- First section, from the discharge, of the outer side guard on a spiral conveyor. It keeps cartons up to 400 x 600 mm on a belt of 650 mm centreline radius.
- Datum: column axis, and the belt's height at the spiral's upper end (0°). The belt falls 711 mm a turn.
- Supports at 0°, 45°, 90° and 135°, with faces at 885.6 mm radius. M8 screws 72 and 124 mm below the belt: 10 mm downhill of the 0° line, 10 mm uphill of the others.
- The arms at 45°, 90° and 135° reach down to 140 mm below the belt.
- At 135° the next section follows, from 140 mm below the belt to 152 above.
- At 0° it meets a straight skirt whose top is 91 mm above the datum.
- Cartons rub along it at 0.52 m/s and must find nothing to catch on.
- Dry hall; 400 a year.

Cartons slide along this guard, so its inner face has to be one smooth surface. I make it from a single strip of 1.9 mm S235, laser-cut with all its holes and fed askew through the rolls, which turns it into a helix of 711 mm pitch. Its inner face lies on the supports at 885.6 mm radius, and the screw heads stay outside.

A 600 x 400 mm carton just clears that radius when it rides 17 mm inside the belt's centreline: √(833² + 300²) = 885 mm.

The strip is 292 mm high, from 152 above the belt to 140 below, in line with the next section and the arms' lower corners. It ends on the 135° line, so both sections share that arm, each with its own pair of screws. There are eight 9 mm holes in all.

At the discharge the top corner is cut off at a slope. It starts 90 mm above the belt, level with the skirt, and reaches full height after about 83 mm, so there is no step to snag a carton.

The part in CadQuery (millimetres):

```python
"""Top guard. nose: the end, 0 or -1, that is cut down to the height of the skirt."""

import cadquery as cq

GA14 = 1.9
CLEAR = {6: 6.6, 8: 9, 10: 11, 12: 13.5, 14: 14.5, 16: 18}
RISE = 711
STATION_ANGLE = 45
STATION_DROP = RISE * STATION_ANGLE / 360
END_SPAN = 3
GUARD_R, GUARD_ABOVE, GUARD_BELOW, GUARD_NOSE = 887.5, 152, 140, (100, 62)
GUARD_SCREW_Z, SEAM_SCREW_Y = (-72, -124), 10


def at_station(k, body):
    return body.rotate((0, 0, 0), (0, 0, 1), k * STATION_ANGLE).translate((0, 0, -k * STATION_DROP))


def fixing_y(k):
    """A section is screwed downhill of its first station and uphill of all the others."""
    return -SEAM_SCREW_Y if k else SEAM_SCREW_Y


def drill(k, d, depth=20):
    """Holes under the heads of screws."""
    holes = (
        cq.Workplane("YZ", origin=(GUARD_R - depth, 0, 0))
        .pushPoints([(fixing_y(k), z) for z in GUARD_SCREW_Z])
        .circle(d / 2)
        .extrude(depth + 1)
    )
    return at_station(k, holes)


def rolled_band(r, t, bottom, top, angle, pitch=RISE):
    """A strip rolled to radius r that falls by the pitch in a turn."""
    fall, past = pitch / 360, 9
    low, high = bottom - angle * fall - 10, top + 10
    ring = (
        cq.Workplane("XZ")
        .moveTo(r + t / 2, (low + high) / 2)
        .rect(t, high - low)
        .revolve(angle, (0, 0, 0), (0, 1, 0))
    )
    path = cq.Wire.makeHelix(pitch, (angle + 2 * past) * fall, r, lefthand=True)
    strip = (
        cq.Workplane("XZ")
        .moveTo(r + t / 2, (bottom + top) / 2)
        .rect(t + 10, top - bottom)
        .sweep(path, isFrenet=True)
        .rotate((0, 0, 0), (0, 0, 1), angle + past)
        .translate((0, 0, -(angle + past) * fall))
    )
    return ring.intersect(strip)


span = END_SPAN
nose = 0

guard = rolled_band(GUARD_R - GA14, GA14, -GUARD_BELOW, GUARD_ABOVE, span * STATION_ANGLE)
for k in range(span + 1):
    guard = guard.cut(drill(k, CLEAR[8]))

end = nose % (span + 1)
long, deep = GUARD_NOSE[0] * fixing_y(end) / SEAM_SCREW_Y, GUARD_NOSE[1]
corner = (
    cq.Workplane("YZ", origin=(GUARD_R - 50, 0, 0))
    .polyline([(-long, GUARD_ABOVE - 2 * deep), (2 * long, GUARD_ABOVE + deep), (-long, GUARD_ABOVE + deep)])
    .close()
    .extrude(60)
)

result = guard.cut(at_station(end, corner))
```
